Your part drives a short lift cylinder: bore 63 mm, stroke 21 mm, air at 4 to 6 bar on either side. Between the gland above and the bore's floor there are 43 mm. A rubber washer 2 mm thick goes on each face of the piston to cushion the ends.

The 16 mm rod comes from above and has an M8 thread in its end; the screw comes from below, with a copper sealing ring 1 mm thick under its head. The head, 13 mm across and 8 mm high, dips into a recess in the bore's floor, 18 mm across and 9.5 mm deep. Seal with an O-ring 57 x 3 and guide with a split plastic ring, 60 mm inside and 4 mm wide. The upper air hole, 3 mm across, enters the bore's side with its middle 4 mm below the gland, and must still feed air when the piston is right up. Largest push 1,870 N. 200 a year, dry air, two shifts.

43 mm less 21 mm of stroke and two washers leaves a height of 18 mm. Aluminium is light and strong enough, and turning both grooves and the rod's seat in one chucking keeps them concentric.

The body is 62.4 mm, so its metal stays 0.3 mm off the bore and the plastic ring does the guiding. That ring sits low, in a groove of 60 mm. The O-ring's groove is 57.7 mm across, which leaves 2.65 mm for a 3 mm cord: 12% squeeze, enough to seal without much drag.

At the top of the stroke the upper face stands 2 mm under the gland, and the air hole would face the piston's side. So the top 4 mm are turned down to 58.4 mm, and air reaches the upper face through the gap.

The rod sits 3 mm deep in a 16.05 mm seat, with 15 mm of metal under it for the M8 screw.

The model, in CadQuery:

```python
"""Piston."""

import cadquery as cq

ROD_D = 16
BORE = 63
PISTON_H = 18
PISTON_D = 62.4
PISTON_SINK = 3
GUIDE_RING = (60, 62.95, 4)
CLEAR = {4: 4.5, 5: 5.5, 6: 6.6, 8: 9}


def half_section(points):
    """The half section (radius, z) of a round piece."""
    return cq.Workplane("XZ").polyline(points).close()


LEAD_IN = 0.8
PISTON_GROOVE = (57.7, 4, 10)
RING_GROOVE = (GUIDE_RING[0], GUIDE_RING[2] + 0.2, 4)  # the guide ring keeps the piston's metal off the bore
PISTON_OUTSIDE = [(PISTON_D / 2 - LEAD_IN, 0), (PISTON_D / 2, LEAD_IN), (PISTON_D / 2, PISTON_H - 4), (PISTON_D / 2 - 2, PISTON_H - 4), (PISTON_D / 2 - 2, PISTON_H)]
ROD_SEAT = ROD_D + 0.05


def groove_section(groove, beyond):
    d, width, z = groove
    return half_section([(d / 2, z - width / 2), (beyond, z - width / 2), (beyond, z + width / 2), (d / 2, z + width / 2)])


piston = half_section([(0, 0), *PISTON_OUTSIDE, (0, PISTON_H)]).revolve(360, (0, 0, 0), (0, 1, 0))
for groove in (PISTON_GROOVE, RING_GROOVE):
    piston = piston.cut(groove_section(groove, BORE).revolve(360, (0, 0, 0), (0, 1, 0)))
piston = piston.faces(">Z").workplane(origin=(0, 0, PISTON_H)).cboreHole(CLEAR[8], ROD_SEAT, PISTON_SINK)

result = piston
```
